A toy car's axle turns in two thin steel brackets and, without a stop at each, would slide 5.5 mm either way before a wheel's hub met its bracket. Design that stop. Distances are along the axle from the car's centreline.

- Axle: plain 2 mm plated steel rod, with chamfered ends.
- Bracket: outer face at 38.7, with a 2.3 mm hole for the rod. The metal round the hole ends at a radius of 2.4 mm.
- Wheel hub, 5 mm across and fixed to the rod: inner end at 44.2.
- Side play wanted at each bracket: 0.5 mm.
- A knock on the wheel drives the rod inward with 20 N, and the stop should hold its place.
- A child pushes it on by hand, with 50 N at most and no tool. It must rub lightly on the bracket.
- Dry outdoor use, up to 60 °C.
- Four per car, 400,000 a year. The mould must open straight.

The stop is a plain ring that holds by its own grip, so the rod needs no groove or knurl. HDPE slides easily on steel and yields enough to go on by hand.

The bore is 2.1 mm and clears the rod. Three ribs inside it, 0.3 mm wide and on a 1.9 mm circle, take the interference. A full tight bore would demand a closer size or a harder push. The grip is estimated at 33 N when cool, above the 20 N knock and below the 50 N limit; it must be tested, also warm. At 60 °C HDPE keeps only about half its strength, which leaves about 16 N, 4 N short of the knock, so the wheel's hub has to back the ring.

The ring is therefore 5 mm long. Set at 39.2 before the wheel goes on, so that the child needn't push both at once, it ends at 44.2, where the hub backs it from the start. A 3 mm ring would leave 2 mm before the hub, and could slip by those 2 mm when hot. Over the longer bore, ribs 0.5 mm wide would take about 55 N to push on, which is too much; at 0.3 mm they take about 33 N. Its 4.8 mm diameter matches the metal round the bracket's hole.

The outside tapers by 1° both ways from the middle, where the mould parts. Both ends of the bore are chamfered, so it goes on either way round.

The part in CadQuery (millimetres):

```python
"""Collar. z runs along the axle; z = 0 is the collar's middle, 41.7 from the car's centreline."""

from math import radians, tan
import cadquery as cq

DRAFT = 1
LEAD_IN = 0.3
BORE_D, GRIP_D, GRIP_RIBS = 2.1, 1.9, 3
COLLAR_D = 4.8
COLLAR_L = 5  # reaches the wheel's hub, which backs the collar when heat weakens its grip
COLLAR_GRIP_W = 0.3  # width of each crush rib: about 33 N to slide the collar along the rod


def slope(length, angle=DRAFT):
    return length * tan(radians(angle))


def bore_flutes(rib_w):
    """The flutes between the crush ribs of a bore."""
    flutes = cq.Workplane("XY").circle(BORE_D / 2).extrude(COLLAR_L / 2, both=True)
    rib = cq.Workplane("XY").box(BORE_D, rib_w, COLLAR_L, centered=(False, True, True))
    for i in range(GRIP_RIBS):
        flutes = flutes.cut(rib.rotate((0, 0, 0), (0, 0, 1), i * 360 / GRIP_RIBS))
    return flutes


flutes = bore_flutes(COLLAR_GRIP_W)
collar = (
    cq.Workplane("XZ")
    .polyline([
        (GRIP_D / 2, -COLLAR_L / 2 + LEAD_IN),
        (GRIP_D / 2 + LEAD_IN, -COLLAR_L / 2),
        (COLLAR_D / 2 - slope(COLLAR_L / 2), -COLLAR_L / 2),
        (COLLAR_D / 2, 0),
        (COLLAR_D / 2 - slope(COLLAR_L / 2), COLLAR_L / 2),
        (GRIP_D / 2 + LEAD_IN, COLLAR_L / 2),
        (GRIP_D / 2, COLLAR_L / 2 - LEAD_IN),
    ])
    .close()
    .revolve(360, (0, 0, 0), (0, 1, 0))
    .faces("<Z or >Z")
    .edges(cq.selectors.RadiusNthSelector(-1))
    .fillet(LEAD_IN)
    .cut(flutes)
)

result = collar
```
